A glue barrel stands upright in a heated block on a dispensing head, its outlet cone pushed into a seat below. Air pressure tries to lift it. This part holds it down and swings away by hand for a change.

Datum: the pivot axis, which runs left to right through the block's left face.

- A shoulder screw, 5 mm across and 10 mm long with an 8 mm head, is the pivot.
- The barrel's axis is 18.5 mm to the right of that face. Its cap's top is 39 mm above the pivot.
- A rubber bumper, 4 mm thick with a 3.4 mm stem, presses on the cap.
- An air elbow begins 42 mm to the right of the face.
- A 3 mm pin stands 7.85 mm behind and 7.85 mm above the pivot. It must stop the part both upright and swung 90 degrees forward.
- Lift: 10 N at 7 bar. Block: 80 °C.
- 300 a year.

An upright leg beside the block and an arm over the cap make an upside-down L, milled from 12.7 mm 6061 plate and anodised. The arm's underside is 42.5 mm above the pivot. With 4 mm of rubber below it, the cap squeezes the rubber by 0.5 mm. The arm ends 35 mm from the block's face, 7 mm short of the elbow.

Ten newtons at 18.5 mm stress the 10.5 mm high arm by about 1 MPa, so strength doesn't set the thickness. The pivot does: the screw's head sinks into an 8.5 mm counterbore, which leaves 2.1 mm of metal on either side. The bore keeps 9.8 mm under the head, so the screw tightens on its shoulder and the part still swings.

The thickness also works the stop. Half of it, 6.35 mm, plus the pin's radius is 7.85 mm, so the leg's back rests on the pin when upright. A 10 mm tail below the pivot meets the same pin when the arm is forward. Leg and arm also have three slots and a small hole.

The leg lies against the 80 °C block, and aluminium carries the heat up into the arm, which can burn bare fingers within seconds. So the hand gets a knob on the part's front, 20 mm across and 20 mm high. It is of phenolic plastic, which stands the heat and conducts it hundreds of times less well than aluminium. An M4 x 20 button screw holds it from behind, through the small hole, which is 4.5 mm wide. The screw reaches 7.3 mm into the knob, whose thread is blind, so that no hot metal comes through to the fingers. Leg and arm themselves stay hot, and only the knob is for the hand.

The part in build123d (millimetres):

```python
"""Cap retainer. Presses the barrel into its Luer seat, and swings forward by hand to free it. The origin lies on its back face, level with its pivot's axis and in line with the block's left face; x points right, y up and z forward."""

from build123d import *

LEFT = (-1, 0, 0)
RIGHT = (1, 0, 0)
FRONT = (0, -1, 0)
BACK = (0, 1, 0)
LOW = (Align.CENTER, Align.CENTER, Align.MIN)
CUT = Mode.SUBTRACT


def facing(origin, z, x=None):
    """A place whose z, and x if given, point these ways."""
    return Location(Plane(origin, x_dir=x or (BACK if z[0] else RIGHT), z_dir=z))


def row(pitch, count, middle=0):
    return [middle + pitch * (k - (count - 1) / 2) for k in range(count)]


THICK_PLATE = 12.7
NOZZLE_X = -14
NOZZLE_Y = 50
FLUID_TOP = 380
BARREL_Y = -36
HEATER_W = 37
RETAINER_Z, RETAINER_W, RETAINER_TAIL, RETAINER_ARM = 474, 13, 10, (516.5, 527)  # its pivot, and the arm over the cap
PIVOT = (5, 10)
PIVOT_HEAD = (8, 4)
PIVOT_PLAY = 0.2
PRESSER_STEM = 3.4
HEATER_AT = Pos(NOZZLE_X, NOZZLE_Y + BARREL_Y, FLUID_TOP)
PIVOT_AT = facing((NOZZLE_X - HEATER_W / 2, NOZZLE_Y + BARREL_Y, RETAINER_Z), LEFT, FRONT)
RETAINER_AT = facing(PIVOT_AT.position + (0, THICK_PLATE / 2, 0), FRONT)
PRESSER_AT = HEATER_AT * Pos(0, 0, RETAINER_ARM[0] - FLUID_TOP)
CLEARANCE = {3: 3.4, 4: 4.5, 5: 5.5, 6: 6.6}


def on(frames, points, z=0):
    """Places at the points of each frame's xy plane, z above it."""
    return [at * Pos(x, y, z) for at in (frames if isinstance(frames, list) else [frames]) for x, y in points]


def along_y(pitch, count=2, x=0):
    return [(x, y) for y in row(pitch, count)]


def rod(d, limits, points=((0, 0),), plane=Plane.XY, mode=Mode.ADD):
    """Cylinders at the points of a plane, between two heights over it."""
    with Locations(*on(plane.location, points, min(limits))):
        Cylinder(d / 2, abs(limits[1] - limits[0]), align=LOW, mode=mode)


def raised(sketch, limits, plane=Plane.XY, mode=Mode.ADD):
    """A sketch extruded between two heights over a plane."""
    extrude(sketch.moved(plane.offset(min(limits)).location), abs(limits[1] - limits[0]), dir=plane.z_dir, mode=mode)


def outline(*points):
    """A polygon of (x, y), or (x, y, corner radius)."""
    with BuildSketch(mode=Mode.PRIVATE) as sketch:
        Polygon(*[p[:2] for p in points], align=None)
        for x, y, r in (p for p in points if len(p) > 2):
            fillet(sketch.vertices().sort_by_distance((x, y, 0))[0], r)
    return sketch.sketch


def slots(length, w, points, angle=0):
    with BuildSketch(mode=Mode.PRIVATE) as sketch:
        with Locations(*points):
            SlotOverall(length, w, rotation=angle)
    return sketch.sketch


(under, top), w = (z - RETAINER_Z for z in RETAINER_ARM), RETAINER_W
pivot = Plane(RETAINER_AT.inverse() * PIVOT_AT)
with BuildPart() as retainer:
    raised(outline((-w, -RETAINER_TAIL, 1), (0, -RETAINER_TAIL, 1), (0, under, 3.5), (HEATER_W - 2, under, 1), (HEATER_W - 2, top, 4), (-w, top, 11)), (0, THICK_PLATE))
    raised(slots(11, 3.6, along_y(16, x=-w / 2), 90).moved(Pos(0, 26)), (0, THICK_PLATE), mode=CUT)
    raised(slots(12, 3.6, [(8.5, (under + top) / 2)]), (0, THICK_PLATE), mode=CUT)
    rod(CLEARANCE[4], (0, THICK_PLATE), [(-4, under + 3.5)], mode=CUT)  # for the screw of the heat-proof knob on the front
    rod(PIVOT[0], (0, w), plane=pivot, mode=CUT)
    rod(PIVOT_HEAD[0] + 0.5, (PIVOT[1] - PIVOT_PLAY, w), plane=pivot, mode=CUT)
    rod(PRESSER_STEM, (0, top - under), plane=Plane(RETAINER_AT.inverse() * PRESSER_AT), mode=CUT)

result = retainer.part
```
